- Closes the rear of a machine base that holds mains and 24 V electrics. Fitters take it off by hand to reach the plugs inside.
- Datum: x from the centre, to the right seen from the front; z up from the bench.
- Opening: 540 mm wide, z 20 to 130.
- M4 threads behind it at x −240, −30, 60 and 240, z 123 and 32.
- C14 inlet at x −160, z 78: cut-out 27.5 × 32, M3 screws 40 mm apart.
- Fan, blowing out, at x 15, z 78: 60 mm, M4 screws on a 50 mm square. No finger may reach it.
- Nine-pin socket with jack screws 25 mm apart at x 235, z 78.
- M4 earth stud at x −160, z 50, which must make contact with the panel.
- 600 a year.

A flat sheet does this job, since the frame behind supports it at eight screws. I cut it by laser from 1.5 mm galvanised steel, 539 × 109.5 mm, which leaves 0.5 mm at each side.

The zinc is the finish. Paint would have to be masked or scraped under the earth stud, while bare zinc gives the lug contact and does not rust indoors.

The fan's guard is cut into the sheet, which saves a bought grille. Nine upright slots, 4 mm wide with 2 mm bars between, fill a 56 mm circle. A finger does not pass 4 mm, and about 1,600 mm² stay open for the air.

Inlet and socket have their own cut-outs and screw holes, so both come away with the panel. Because it is handled at every service, its corners are rounded and its edges deburred.

The model, in CadQuery:

```python
"""Rear panel, drawn as seen from behind: x runs against the brief's x, y is the height above the bench, and z points out of the machine."""

import math
import cadquery as cq


def pair(half, middle=0):
    return middle - half, middle + half


CLEARANCE = {3: 3.4, 4: 4.5, 5: 5.5, 6: 6.6}  # ISO 273, medium
SHEET = 1.5  # the panel's thickness
BASE_W, FOOT_H, DECK = 550, 20, 130
CHEEK_T, SKIN_T = 5, 1
BED_T = 10
INNER_W = BASE_W - 2 * CHEEK_T
BED_Z = DECK - SKIN_T - BED_T
DSUB_SCREWS = [(x, 0) for x in pair(12.5)]  # DE-9, IEC 60807-3
INLET, FAN, REAR_PORT = ((-x, 78, 0) for x in (-160, 15, 235))
INLET_CUT, INLET_SCREWS = (27.5, 32), [(x, 0) for x in pair(20)]  # IEC 60320 C14
FAN_SCREWS = [(x, y) for x in pair(25) for y in pair(25)]
REAR_TOP_SCREWS, REAR_LOW_SCREWS = ([(-x, y) for x in (-240, -30, 60, 240)] for y in (BED_Z + 4, FOOT_H + 12))
REAR_EARTH = (INLET[0], 50)

width, height = INNER_W - 1, DECK - 0.5 - FOOT_H
panel = (
    cq.Workplane("XY", origin=(0, FOOT_H + height / 2, 0))
    .rect(width, height)
    .extrude(SHEET)
    .edges("|Z")
    .fillet(1.5)
)

# fan grille
for x in range(-24, 25, 6):
    panel = (
        panel.faces(">Z")
        .workplane(origin=(FAN[0] + x, FAN[1], 0))
        .slot2D(round(2 * math.sqrt(28**2 - x**2)), 4, 90)
        .cutBlind(-SHEET)
    )

# mains inlet
panel = (
    panel.faces(">Z")
    .workplane(origin=INLET)
    .rect(*INLET_CUT)
    .cutBlind(-SHEET)
    .faces(">Z")
    .workplane(origin=INLET)
    .pushPoints(INLET_SCREWS)
    .hole(CLEARANCE[3])
)

# D-sub port
dsub = (
    cq.Workplane("XY", origin=REAR_PORT)
    .polyline([(8.3, -5.2), (10, 5.2), (-10, 5.2), (-8.3, -5.2)])
    .close()
    .extrude(SHEET)
    .edges("|Z")
    .fillet(2.5)
)
panel = (
    panel.cut(dsub)
    .faces(">Z")
    .workplane(origin=REAR_PORT)
    .pushPoints(DSUB_SCREWS)
    .hole(3.1)
)

# fan, panel and earth screws
panel = (
    panel.faces(">Z")
    .workplane(origin=FAN)
    .pushPoints(FAN_SCREWS)
    .hole(CLEARANCE[4])
    .faces(">Z")
    .workplane(origin=(0, 0, 0))
    .pushPoints(REAR_TOP_SCREWS + REAR_LOW_SCREWS + [REAR_EARTH])
    .hole(CLEARANCE[4])
)

result = panel
```
